A small robotic fish carries its tail servo in a watertight housing, over which soft gel is later poured. This part closes the housing from above.

Datum: X from the fish's nose, Z up from its centre line.

- It lands on the rim of the lower half, which is ABS. The rim is a flat plane at Z 9 at the rear (X 139.2), rising forward at 12°. The walls there are 1.3 mm thick.
- Inner faces of the lower half: X 82.1, X 137.9, and about 19 mm each side of the middle at X 124.
- Screw heads turn up to Z 21.1 within 9 mm of the axis at X 100. Other moving parts reach Z 19.1 within 10 mm, Z 18.6 within 16.5 mm and Z 17.6 within 18 mm.
- A dorsal fin stands on top at Z 26.3. Its tenon is 2.4 thick and 2.8 deep, from X 88 to 110.
- The fish's skin is an ellipse, 68.8 high and 50.6 wide at X 95, 61.2 × 46.2 at X 133. Leave at least 1.5 mm for gel.
- It bears 0.5 m of water and adds as much air as possible.
- Five a year.

The cover must seal on a flat rim, find its own place and hold air. I print it in ABS, which glues well to the ABS lower half. It is printed crown down and tilted by 12°, so the rim comes out as a level top face.

The flanks follow the skin 1.8 mm under it, which takes nearly all the room there is for air at the sides. The wall is 1.3 mm, matching the lower half, so the glued faces meet over their full width.

Four tabs, 1.1 thick, reach 2.2 mm below the seam, one inside each wall. They have 0.25 mm of play: enough for glue and print error, while the flat rim alone sets the height.

The fin's pocket is 3.05 deep, which would cut through a 1.3 mm roof. A spine 5 mm wide therefore runs under it, down to Z 22.2. That leaves about 1 mm of floor under the pocket and 1.1 mm above the turning screw heads.

The part in FreeCAD (millimetres):

```python
"""Module cover. Its flat rim lands on the support's, and four tabs locate it."""

import math
import FreeCAD as App
import Part
from FreeCAD import Vector

SKIN = [  # station, half height, half width
    (0, 1.3, 1.2), (1, 2.6, 2.1), (3, 4.3, 3.3), (10, 9.1, 6.8), (20, 15.3, 11.4), (30, 20.3, 15), (40, 24.6, 18.1),
    (50, 28.1, 20.7), (60, 30.9, 22.7), (70, 32.8, 24.1), (80, 33.9, 24.9), (95, 34.4, 25.3), (110, 34.1, 25.1),
    (120, 33.1, 24.5), (133, 30.6, 23.1), (145, 27.4, 21.3), (156, 24.1, 19.4), (170, 19.9, 16.6), (190, 13.6, 12.3),
    (210, 8.1, 8.1), (226, 5.3, 5.1), (233, 4.2, 3.7), (241, 2.4, 1.6)]
WALL = 1.3
PLAY = 0.25  # glue gap of lips and tenons
GEL_COVER, HULL_X = 1.8, (76, 92, 108, 124, 140)  # the shell follows the skin at this depth: the air in it carries the servos
HOOD_W, HOOD_R, HOOD_FLANK_R = 48, 13, 15
HOOD_FRONT, HOOD_BROW, HOOD_REAR, HOOD_BOTTOM, HOOD_TOP = 79.5, 82.3, 139.2, -5, 26.3
BLOCK_W = 26  # the narrow ends: fin servos ahead, the tail servo's rear ears behind
SERVO_X = 100  # tail servo: its output
SEAM_Z, SEAM_SLOPE = 9, 12  # the cover's seam is one plane, which rises from the rear wall to pass over block and caps
LIP_X, LIP_L, LIP_T, LIP_H = 119, 10, 1.1, 2.2  # a tab inside each flank locates the cover
END_LIP_L = 4  # and a shorter one at each end
BLOCK_REAR, BLOCK_TOP = 82.1, 19.2
LEAD_IN = 0.4
DORSAL_TENON = (88, 110, 2.4, 2.8)  # from, to, thickness, depth
SIDES = (-1, 1)


def resampled(rows, count):
    """Rows at even steps along a smooth curve that never overshoots the given ones."""
    steps = [math.dist(a[:2], b[:2]) for a, b in zip(rows, rows[1:])]
    rates = [[(v - u) / h for u, v in zip(a, b)] for a, b, h in zip(rows, rows[1:], steps)]
    slopes = [rates[0], *([2 * p * q / (p + q) if p * q > 0 else 0 for p, q in zip(a, b)] for a, b in zip(rates, rates[1:])), rates[-1]]
    out = []
    for i in range(count):
        s, k = i * sum(steps) / (count - 1), 0
        while k < len(steps) - 1 and s > steps[k]:
            s, k = s - steps[k], k + 1
        t, h = s / steps[k], steps[k]
        out.append([(1 + 2 * t) * (1 - t) ** 2 * a + t * (1 - t) ** 2 * h * p + t * t * (3 - 2 * t) * b + t * t * (t - 1) * h * q
                    for a, b, p, q in zip(rows[k], rows[k + 1], slopes[k], slopes[k + 1])])
    return out


def girth(x):
    """Half height and half width of the body at a station."""
    return min(resampled(SKIN, 1000), key=lambda row: abs(row[0] - x))[1:]


def slab(x0, x1, width, z0, z1):
    """A block between two stations and two heights, centred on the middle plane."""
    return Part.makeBox(x1 - x0, width, z1 - z0, Vector(x0, -width / 2, z0))


def prism(points, direction):
    """A closed outline, extruded."""
    return Part.Face(Part.makePolygon(points + points[:1])).extrude(direction)


def hull(inset=0.0):
    """The surface that the module's flanks follow, under the skin."""
    depth = GEL_COVER + inset
    sections = []
    for x in HULL_X:
        height, width = (v - depth for v in girth(x))
        ellipse = Part.Ellipse(Vector(x, 0, height), Vector(x, -width, 0), Vector(x, 0, 0))
        sections.append(Part.Wire(ellipse.toShape()))
    return Part.makeLoft(sections, True, False, False, 8)


def hood(inset=0.0):
    """The upper housing, over the servo's ears and the yoke; with an inset, the room in it."""
    front, rear, half, narrow = HOOD_FRONT + inset, HOOD_REAR - inset, HOOD_W / 2 - inset, BLOCK_W / 2 - inset
    bottom, top, brow = HOOD_BOTTOM + inset, HOOD_TOP - inset, HOOD_BROW + inset
    side = [(front, bottom), (rear, bottom), (rear, top), (brow, top), (front, BLOCK_TOP)]
    part = prism([Vector(x, -half, z) for x, z in side], Vector(0, 2 * half, 0))
    flanks = [e for e in part.Edges
              if abs(e.CenterOfMass.z - top) < 0.01 and abs(abs(e.CenterOfMass.y) - half) < 0.01]
    part = part.makeFillet(HOOD_FLANK_R - inset, flanks)
    back = [e for e in part.Edges if abs(e.CenterOfMass.x - rear) < 0.01 and e.CenterOfMass.z > 0]
    part = part.makeFillet(HOOD_R - inset, back)
    flank = [(0, narrow), (brow, narrow), (brow, half + 0.1), (rear + 1, half + 0.1)]
    plan = [(x, -y) for x, y in flank] + flank[::-1]
    return part.common(prism([Vector(x, y, -HOOD_TOP) for x, y in plan], Vector(0, 0, 3 * HOOD_TOP)))


def module_room():
    """What the tail servo and the yoke stand in."""
    room = hood(WALL).common(hull(WALL))
    return room.cut(slab(0, BLOCK_REAR, HOOD_W, HOOD_BOTTOM, HOOD_TOP))  # bulkhead


def on_seam(x):
    """The place at a station on the module's seam, z square to it."""
    return App.Placement(Vector(x, 0, SEAM_Z + (HOOD_REAR - x) * math.tan(math.radians(SEAM_SLOPE))),
                         App.Rotation(Vector(0, 1, 0), SEAM_SLOPE))


def cover_side():
    """All that lies above the module's seam."""
    box = Part.makeBox(2 * HOOD_W, 2 * HOOD_W, HOOD_TOP, Vector(-HOOD_W, -HOOD_W, 0))
    return box.transformed(on_seam(SERVO_X).toMatrix())


x0, x1, thick, depth = DORSAL_TENON
narrowest = LIP_X + LIP_L / 2
h, w = (v - GEL_COVER - WALL for v in girth(narrowest))
inner = round(w * math.sqrt(1 - (on_seam(narrowest).Base.z / h) ** 2), 1)  # the room's half width at the tabs
tabs = [(on_seam(LIP_X) * App.Placement(Vector(0, side * inner, 0), App.Rotation(Vector(0, 0, 1), 90 * side)), LIP_L)
        for side in SIDES]
tabs += [(App.Placement(on_seam(x).Base, App.Rotation(Vector(0, 0, 1), turn)), END_LIP_L)
         for x, turn in ((BLOCK_REAR, 180), (HOOD_REAR - WALL, 0))]

cover = hood().common(hull()).common(cover_side())
cover = cover.cut(module_room())
profile = [(-PLAY - LIP_T, -LIP_H), (-PLAY - LEAD_IN, -LIP_H), (-PLAY, LEAD_IN - LIP_H), (-PLAY, 0), (0, PLAY),
           (WALL / 4, 2 * PLAY), (WALL / 4, LIP_H), (-PLAY - LIP_T, LIP_H)]
for place, length in tabs:
    tab = prism([Vector(x, -length / 2, z) for x, z in profile], Vector(0, length, 0))
    cover = cover.fuse(tab.transformed(place.toMatrix()))
cover = cover.fuse(slab(HOOD_BROW, x1 + WALL, thick + 2 * WALL, HOOD_TOP - depth - WALL, HOOD_TOP - WALL / 2))  # spine under the dorsal fin
cover = cover.cut(slab(x0 - PLAY, x1 + PLAY, thick + 2 * PLAY, HOOD_TOP - depth - PLAY, HOOD_TOP))

result = cover.removeSplitter()
Part.show(result)
```
